This is the front tyre of a pool-cleaning robot. It grips tiles and plaster under water, and now and then a dry deck.

Measure z outward from the inner edge of the wheel's drum.

- The drum is 181.7 across at z = 2 and 181 at z = 41, where it ends.
- A flange 186 across fills z = 0 to 2.
- A ring 1.5 high stands on the drum from z = 33 to 35.5, sloped on its outer side. The tyre goes on from outside, over this ring.
- The tread must be 207 across before fitting, because the rear wheels' speed is matched to it.

Worst load: the robot rocks on a dry deck and two wheels carry 95 N, so 48 N each. With friction of 0.7 that is 34 N at the tread, or 3.5 N m, and the tyre must not creep round the drum.

Water is chlorinated, 5 to 35 °C, with sand. Make 60,000 a year.

The tyre must stretch over a ring, hold by its own grip and survive chlorine. EPDM does all three, pressed and cured in a mould.

The bore is moulded 1% under the drum. The stretch falls from 1% at the bore to 0.8% at the tread, about 0.9% on average. With rubber of about 3 MPa and a section near 490 mm², the hoop pull is 13 N. It presses on the drum with 2π × 13 = 81 N in all. At friction of 0.5 that holds 81 × 0.5 × 0.09 = 3.6 N m, and the wheel's own 48 N adds 2.2, against the 3.5 asked. The drum's ring bites into the plain bore and stops the tyre from walking off.

The tread has 18 pitches, about 2 mm deep: scallops and notches on the outer half, cross grooves and nicks on the inner. Every hollow opens toward a side, and a full rib runs round the middle. The mould parts on that rib, and each half draws off sideways without tearing the tread.

CAD program (build123d, mm):

```python
"""Front tyre."""

import math
from build123d import *

SMALL_COVE = 1.0
FRONT_TYRE_D = 207
FRONT_RIM_D = 181
WHEEL_WIDTH = 41
FRONT_FLANGE = (FRONT_RIM_D / 2 + 2.5, 2)
TYRE_STRETCH = 0.01
TREAD_COUNT, TREAD_DEPTH = 18, 2.0


def moved_in(points, by):
    """A closed polygon with every side moved inward. Corner radii follow."""
    flat = [Vector(p[0], p[1]) for p in points]
    hand = math.copysign(1, sum(a.X * b.Y - a.Y * b.X for a, b in zip(flat, flat[1:] + flat[:1])))
    out = []
    for k, p in enumerate(flat):
        a, b = (p - flat[k - 1]).normalized(), (flat[(k + 1) % len(flat)] - p).normalized()
        q = p + Vector(-a.Y - b.Y, a.X + b.X) * (hand * by / (1 + a.dot(b)))
        radius = points[k][2] if len(points[k]) > 2 else 0
        out.append((q.X, q.Y, radius and max(radius - by * hand * math.copysign(1, a.cross(b).Z), 0.4)))
    return out


def outline(points, inset=0.0, plane=Plane.XY):
    """A closed wire through (u, v) or (u, v, corner radius)."""
    points = moved_in(points, inset)
    flat, edges, ends = [Vector(p[0], p[1]) for p in points], [], []
    for k, p in enumerate(flat):
        a, b, radius = (flat[k - 1] - p).normalized(), (flat[(k + 1) % len(flat)] - p).normalized(), points[k][2]
        half = math.acos(max(-1, a.dot(b))) / 2
        ends.append((p + a * (radius / math.tan(half)), p + b * (radius / math.tan(half))))
        edges.append([Edge.make_three_point_arc(ends[k][0], p + (a + b).normalized() * (radius / math.sin(half) - radius), ends[k][1])] if radius else [])
    return plane * Wire([e for k in range(len(flat)) for e in (*edges[k], Edge.make_line(ends[k][1], ends[(k + 1) % len(flat)][0]))])


def prism(points, start, end, inset=0.0, draft=0.0, plane=Plane.XY):
    """An outline drawn out from start to end along the plane's normal, narrowing by the draft in degrees."""
    first = outline(points, inset, plane.offset(start))
    if not draft:
        return Solid.extrude(Face(first), plane.z_dir * (end - start))
    return Solid.make_loft([first, outline(points, inset + abs(end - start) * math.tan(math.radians(draft)), plane.offset(end))], ruled=True)


def oblong(u0, u1, v0, v1, radius=0):
    return [(u0, v0, radius), (u1, v0, radius), (u1, v1, radius), (u0, v1, radius)]


def around(count, *shapes, start=0.0):
    return [shape.rotate(Axis.Z, start + 360 * k / count) for k in range(count) for shape in shapes]


def front_drum_r(z):
    return FRONT_RIM_D / 2 + (WHEEL_WIDTH - z) * math.tan(math.radians(0.55))


r, middle, top = FRONT_TYRE_D / 2, WHEEL_WIDTH / 2, WHEEL_WIDTH + 0.4
base, (flange_r, flange_z) = r - 0.4 - TREAD_DEPTH, FRONT_FLANGE
# Every hollow of the tread opens toward a side. Outer half: a scallop and a notch in each pitch; inner half: two cross grooves and a nick.
face_on = Plane((base, 0, 0), x_dir=(0, 1, 0), z_dir=(1, 0, 0))
hollow = lambda points, turn=0: prism(points, -0.5, 5, plane=face_on).rotate(Axis.Z, turn)
scallop = hollow([(-12, top + 1), (-12, middle + 3.5, 1.5), (-7.5, middle + 3.5, 2), (-4.5, middle + 10, 4), (4.5, middle + 10, 4), (7.5, middle + 3.5, 2), (12, middle + 3.5, 1.5), (12, top + 1)])
notch = hollow(oblong(-3, 3, middle + 3.5, top + 4, 1.5), 180 / TREAD_COUNT)
grooves = [hollow(oblong(v - 1.5, v + 1.5, -3, middle - 4.5), 180 / TREAD_COUNT) for v in (-4.4, 4.4)]
with BuildPart() as tyre:
    with BuildSketch(Plane.XZ):
        add(Face(outline([(flange_r + 0.2, 0), (base - 1.2, 0), (r - 1.6, 2), (r - 0.7, middle - 1.4), (r, middle - 0.7), (r, middle + 0.7), (r - 0.7, middle + 1.4), (r - 1.2, top - 4.2),
                          (base - 0.9, top - 2.8), (base - 1.6, top, 1.8), (front_drum_r(top), top), (front_drum_r(top) * (1 - TYRE_STRETCH), top - 3.5), (front_drum_r(flange_z) * (1 - TYRE_STRETCH), flange_z, SMALL_COVE + 0.2), (flange_r + 0.2, flange_z)])))
    revolve(axis=Axis.Z)
    add(around(TREAD_COUNT, scallop, notch, *grooves, hollow(oblong(-1, 1, -3, 7))), mode=Mode.SUBTRACT)

result = tyre.part
```
